A slim shaft carries the drive of a robot's last axis from a belt pulley, through a sleeve, to a bevel pinion.

Distances in mm from the point where the bevel gears' axes cross:

- Bevel pinion, 6 mm bore, from 10.4 to 24.7, held by a 2 mm cross pin at 20.5.
- Shim, 0.5 thick, between pinion and first bearing.
- Two ball bearings, 8 mm bore and 5 wide, starting at 25.2 and 62.2. Their inner rings must not creep or leave play.
- Lip seal for an 8 mm shaft, from 67.7 to 72.7.
- Pulley, 8 mm bore, from 73.7 to 85.7, with an M4 set screw at 79.7.
- For pressing on the bearings, the shaft must stand on its own end and not on the pinion.
- Peak torque 1.6 N m, reversing, at about 1,900 rpm.
- 400 a year.

Two bores set two diameters: 6 mm under the pinion and 8 mm for everything else. The step between them is at 24.7 mm, level with the pinion's end, so the shim can rest on the pinion and set the mesh.

At 6 mm the torsion is 16 × 1.6 / (π × 0.006³) = 38 MPa, and the pin hole multiplies that locally about three times. Bending is worse. The teeth take 1.6 / 0.0064 = 250 N at their mean radius, 7.7 mm beyond the pin, so the shaft carries 1.93 N m at the hole. Less the hole, its section modulus there is π × 6³ / 32 − 2 × 6² / 6 = 9.2 mm³. That gives 210 MPa, which the hole's edge about doubles to 420 MPa, reversed with every turn. This is about the fatigue limit of tempered 42CrMo4, so a shaft that is only tempered would have no margin at peak torque. I therefore have it plasma-nitrided at 500 °C, after drilling and before the journal is ground, which strengthens the hole's edge and leaves the shaft straight. At a notch in so thin a shaft, nitriding raises the limit by at least 30%, to about 550 MPa, which gives a margin of 1.3.

I turn it and then grind the long journal to 8.01 mm. That presses it into the inner rings and takes up play, and gives the seal a smooth track. A flat, 3.5 mm from the axis, receives the pulley's set screw. It begins 2 mm beyond the seal, so the lip never runs on an edge. If the journal kept its 8.01 mm right to the end, it would be 0.01 mm over the pulley's bore, and the pulley would have to be pressed on through the small bearings. So from 73.2 mm outward, midway between seal and pulley, I grind the seat to 7.99 mm, and the pulley slides on with 0.01 mm of play. The thin end reaches out to 9 mm, 1.4 mm past the pinion's teeth, and that tip stands on the press.

The model, in CadQuery:

```python
"""J6 shaft."""

import cadquery as cq

FIT = 0.03  # play of a spigot, taken off its diameter
JOURNAL = 0.01  # over size of a small ground journal, within m5; it takes up most of the play of its bearings, which are of class C3
CLOSE = 0.01  # play of a ground seat that a pulley slides onto
SHIM = 0.5  # the middle of a set; chosen to set a bevel gear
J6_BELT_Y = -126.5
J6_MODULE = 0.8
J6_TEETH = (13, 104)

PINION_Y = -J6_MODULE * sum(J6_TEETH) / 2


def shaft(d):
    """The radius of a spigot or journal that slides into a bore of d."""
    return (d - FIT) / 2


JOURNAL_R, PULLEY_SEAT_R = (8 + JOURNAL) / 2, (8 - CLOSE) / 2
J6_SHAFT_END = PINION_Y - J6_BELT_Y + 6
PULLEY_SEAT_Z = J6_SHAFT_END - 12.5  # the pulley's seat begins midway between seal and pulley
J6_SHAFT_TIP = 9  # stands proud of the bevel pinion, for the anvil of the press
SHOULDER_Z = PINION_Y + 72 - SHIM
J6_SHAFT_BLANK = [
    (0, J6_SHAFT_TIP),
    (shaft(6) - 0.4, J6_SHAFT_TIP),
    (shaft(6), J6_SHAFT_TIP + 0.4),
    (shaft(6), SHOULDER_Z),
    (JOURNAL_R - 0.2, SHOULDER_Z),
    (JOURNAL_R, SHOULDER_Z + 0.2),
    (JOURNAL_R, PULLEY_SEAT_Z),
    (PULLEY_SEAT_R, PULLEY_SEAT_Z),
    (PULLEY_SEAT_R, J6_SHAFT_END - 0.5),
    (PULLEY_SEAT_R - 0.5, J6_SHAFT_END),
    (0, J6_SHAFT_END),
]


def cross_hole(z, d, r):
    return cq.Workplane("YZ", origin=(-r - 1, 0, z)).circle(d / 2).extrude(2 * r + 2)


def flat_on(z0, z1, r):
    """A flat for a set screw or a spanner, r from the axis."""
    return cq.Workplane("XY", origin=(r, 0, z0)).box(2, 24, z1 - z0, centered=(False, True, False))


# After these the shaft is plasma-nitrided at 500 C; then the journal and the pulley's seat are ground
result = (
    cq.Workplane("XZ")
    .polyline(J6_SHAFT_BLANK)
    .close()
    .revolve(360, (0, 0, 0), (0, 1, 0))
    .cut(cross_hole(20.5, 2, 3))
    .cut(flat_on(J6_SHAFT_END - 11, J6_SHAFT_END + 5, 3.5))
)
```
